This housing sits on a robot's fixed base and protects the encoder battery and its small circuit board from dust and knocks. Its flat 3 mm lid also carries the waist's home switch.

The datum is the centre of a 20 mm cable hole in the base's top face; x points away from the robot. Four M5 threads lie at x -39 and +24, y ±8. The base's top is flat only as far as x +38 and y +15; beyond that the housing overhangs. The switch is an M12 barrel, 42 mm long, at x -31, y +3. Its sensing face stands 2 mm above the lid and must be 95 mm above the base.

The cell is 26 mm across and 50 long, and must come out without tools once the lid is off. The board is 76 x 56 mm, with screw holes 66 x 46 apart, and must be held clear of the floor. A stop block stands at y -27, up to x +38. Nothing loads the housing but its contents. We build 360 a year.

At 360 a year, an open box with posts and a snap clip does not repay a mould, so it is printed in PA12 powder, which needs no draft and bends enough for the clip.

The switch sets the height: 95 less 2 for its face and 3 for the lid leaves 90 mm. The plan is 154 x 112 mm, with cell and board side by side. Its near wall stands 8 mm from the stop block. Walls and floor are 3 mm, with three upright ribs on each long side.

The clip wraps the cell to 4 mm above its centre. The mouth is therefore 24.7 mm wide for a 26 mm cell, which snaps in and pulls out by hand. Four posts hold the board 11 mm off the floor, and four full-height posts take the lid. All have pilot holes for tapping screws, so no inserts are needed.

The part in CadQuery (millimetres):

```python
"""Battery housing. The origin is on the floor, on the robot's waist axis; the brief's datum lies at (328, 97, 245)."""

import cadquery as cq

CLEAR = {3: 3.4, 4: 4.5, 5: 5.5, 6: 6.6, 8: 9, 10: 11, 12: 13.5, 16: 17.5, 20: 22}


def oblong(x0, x1, y0, y1, r, z0, z1):
    """An upright block with rounded corners."""
    return (
        cq.Workplane("XY", origin=((x0 + x1) / 2, (y0 + y1) / 2, z0))
        .box(x1 - x0, y1 - y0, z1 - z0, centered=(True, True, False))
        .edges("|Z")
        .fillet(r)
    )


def rods(points, d, z0, z1):
    """Upright cylinders of diameter d at the points."""
    return cq.Workplane("XY", origin=(0, 0, z0)).pushPoints(points).circle(d / 2).extrude(z1 - z0)


DUCT_TOP = 245
TUB_Y = 134  # middle of the battery housing
HOUSING_SCREWS, HOUSING_WAY, HOUSING_WAY_D = [(x, y) for x in (289, 352) for y in (89, 105)], (328, 97), 20
TUB_X, TUB_HALF, TUB_TOP, TUB_WALL = (276, 430), 56, 335, 3
TUB_POSTS = [(x, y) for x in (TUB_X[0] + 30, TUB_X[1] - 8) for y in (TUB_Y + 8 - TUB_HALF, TUB_Y + TUB_HALF - 8)]
BOARD_AT = (382, TUB_Y + 8, DUCT_TOP + 14)
BOARD_SCREWS = [(x, y) for x in (-33, 33) for y in (-23, 23)]
CELL_D, CELL_L, CELL_AT = 26, 50, (318, TUB_Y - 12, DUCT_TOP + TUB_WALL + 15)

floor = DUCT_TOP + TUB_WALL
tub = oblong(*TUB_X, TUB_Y - TUB_HALF, TUB_Y + TUB_HALF, 8, DUCT_TOP, TUB_TOP)
for x in (380, 396, 412):  # ribs
    tub = tub.union(oblong(x - 3, x + 3, TUB_Y - TUB_HALF - 3, TUB_Y + TUB_HALF + 3, 2, DUCT_TOP, TUB_TOP))
tub = tub.cut(
    oblong(
        TUB_X[0] + TUB_WALL,
        TUB_X[1] - TUB_WALL,
        TUB_Y - TUB_HALF + TUB_WALL,
        TUB_Y + TUB_HALF - TUB_WALL,
        8 - TUB_WALL,
        floor,
        TUB_TOP,
    )
)

board_posts = [(BOARD_AT[0] + x, BOARD_AT[1] + y) for x, y in BOARD_SCREWS]
for posts, r, top, pilot in ((TUB_POSTS, 6, TUB_TOP, 3.2), (board_posts, 4, BOARD_AT[2], 2.3)):
    tub = tub.union(rods(posts, 2 * r, floor, top)).cut(rods(posts, pilot, top - 11, top))

# clip for the cell
clip = cq.Workplane("XY", origin=(CELL_AT[0], CELL_AT[1] + CELL_L / 2, floor)).box(
    CELL_D + 4, CELL_L - 14, 19, centered=(True, True, False)
)
cell = cq.Workplane("XZ", origin=CELL_AT).circle(CELL_D / 2).extrude(-CELL_L)
tub = tub.union(clip).cut(cell)

# screws and cable way
tub = tub.cut(rods(HOUSING_SCREWS, CLEAR[5], DUCT_TOP, floor))
tub = tub.cut(rods([HOUSING_WAY], HOUSING_WAY_D, DUCT_TOP, floor))

result = tub
```
